Last piece of a painting robot's arm: it carries the tool, and lets out the purge air that sweeps the arm. 150 a year.

Arm side, measured from the mouth where the arm's spigot enters: the spigot is 65.94 mm across for 9 mm, then a 64.74 mm nose with an O-ring, 15 mm long in all, and ends on a flat seat. Eight M4 countersunk screws go in radially at 6 mm, the first 22.5° from a 3 mm key pin that stands out at 3 mm. The rubber band over them wants a seat 77 mm across, 15 mm wide.

Tool side: ISO 9409-1-50-4-M6, with a 63 mm face, 31.5 mm pilot, and four M6 and one 6 mm dowel on 50 mm. The dowel lies 90° from the key, the screws 45° from it.

The air, at 0.05 bar, leaves toward the key's side by an M8 × 1 fitting. Peak torque is 82 N m. The tool weighs up to 10 kg.

Both ends are round and concentric, so I turn it from 6061-T6 bar, mill the key's slot and drill the rest.

The socket is 66 mm at the mouth and narrows to 64.8 mm behind the screws, which spares the O-ring their holes. A slot 3.1 mm wide and 5 mm deep takes the key.

The piece is 33 mm long: 15 mm of socket and 18 mm of metal for the tool's M6 threads, which are 10 mm deep in holes of about 13 mm. At peak torque each M6 carries 82 / (4 × 0.025) = 820 N.

Inside, a 40 mm chamber collects the air and leaves 2 mm of wall to the M6 holes. The M8 × 1 port opens into it from a spot face, 21 mm from the mouth. A 3 mm floor closes the chamber behind the pilot recess, so the air can't escape at the tool's face. The body is 80 mm across, 3 mm more than the band's seat.

The part in CadQuery (millimetres):

```python
"""Tool flange. Socket on the last spigot at z = 0; the ISO 9409-1-50-4-M6 face looks along -z."""

import math
import cadquery as cq

BAND = 1.5  # thickness of the bands over the socket screws
PIN_PLAY = 0.05
SINK = 0.4  # countersunk heads lie this far under a round face
TOOL_L, TOOL_FACE, TOOL_PCD, TOOL_PILOT, TOOL_DOWEL, RETURN_Z = 33, 63, 50, 31.5, 6, 21  # ISO 9409-1-50-4-M6

neck = 80
socket, depth = 66, 15  # spigot joint between links
socket_m, socket_n, socket_z, guide = 4, 8, 6, 9.5  # its radial screws, and the length that they pierce, from the mouth
pin = 3

RELIEF = 1.2
LEAD_IN = RELIEF / 2 / math.tan(math.radians(30))  # the cone that squeezes a spigot's O-ring
nose = socket - RELIEF  # the socket's bore behind its screws, where the O-ring seals
key_z = -pin / 2 - 1.5
PITCH = {6: 1}
CLEAR = {4: 4.5}


def cutter(*steps):
    """The room of a hole below z = 0, from (diameter, depth) down its wall."""
    points = [(0, 1), (steps[0][0] / 2, 1)] + [(d / 2, -z) for d, z in steps[1:]]
    return cq.Workplane("XZ").polyline(points).close().revolve(360, (0, 0, 0), (0, 1, 0))


def blind(d, depth):
    return cutter((d, 0), (d, depth), (0, depth + 0.18 * d))


def tapped(m, depth):
    core, drilled = m - PITCH[m], depth + 2 * PITCH[m]
    return cutter((m, 0), (m, depth), (core, depth), (core, drilled), (0, drilled + 0.18 * core))


def countersunk(m, depth, sunk=0.0):
    d = 2.24 * m + 2 * sunk
    return cutter((d + 2, 0), (CLEAR[m], (d - CLEAR[m]) / 2), (CLEAR[m], depth), (0, depth))


def holes(room, places):
    """The room of a hole at each place on a workplane."""
    return places.eachpoint(lambda loc: room.val().moved(loc), True)


band_r = neck / 2 - BAND
flange = (
    cq.Workplane("XZ")
    .polyline([
        (socket / 2, -0.8), (socket / 2 + 0.8, 0),
        (band_r, 0), (band_r, -depth),
        (neck / 2, -depth), (neck / 2, 6 - TOOL_L), (neck / 2 - 1, 5 - TOOL_L),
        (TOOL_FACE / 2, 5 - TOOL_L), (TOOL_FACE / 2, 0.5 - TOOL_L), (TOOL_FACE / 2 - 0.5, -TOOL_L),
        (TOOL_PILOT / 2 + 0.5, -TOOL_L), (TOOL_PILOT / 2, 0.5 - TOOL_L), (TOOL_PILOT / 2, 5 - TOOL_L),
        (0, 5 - TOOL_L), (0, 8 - TOOL_L),
        (20, 8 - TOOL_L), (20, -depth),
        (nose / 2, -depth), (nose / 2, -guide - LEAD_IN), (socket / 2, -guide),
    ])
    .close()
    .revolve(360, (0, 0, 0), (0, 1, 0))
)

# radial screws of the socket, half a step off x
screw = countersunk(socket_m, (neck - socket) / 2, SINK).rotate((0, 0, 0), (0, 1, 0), 90)
screw_places = cq.Workplane("XY", origin=(0, 0, -socket_z)).polarArray(band_r, 180 / socket_n, 360, socket_n)
flange = flange.cut(holes(screw, screw_places))

# slot in the socket's mouth for the spigot's key; it lies under the band
key_w, key_depth = pin + 2 * PIN_PLAY, pin / 2 + 0.5 - key_z
flange = flange.cut(cq.Workplane("XY").box(neck / 2, key_w, 2 * key_depth, centered=(False, True, True)))

# tool face, seen from below
tool_face = cq.Workplane(cq.Plane(origin=(0, 0, -TOOL_L), xDir=(1, 0, 0), normal=(0, 0, -1)))
flange = flange.cut(holes(tapped(6, 10), tool_face.polarArray(TOOL_PCD / 2, 45, 360, 4)))
flange = flange.cut(holes(blind(TOOL_DOWEL + 0.02, 8), tool_face.pushPoints([(0, -TOOL_PCD / 2)])))

# where the purge air leaves the arm for the purge unit
return_at = cq.Workplane("YZ", origin=(neck / 2 - 2, 0, -RETURN_Z))
flange = flange.cut(return_at.circle(5.5).extrude(10))
flange = flange.cut(return_at.circle(8 / 2).extrude(-20))

result = flange
```
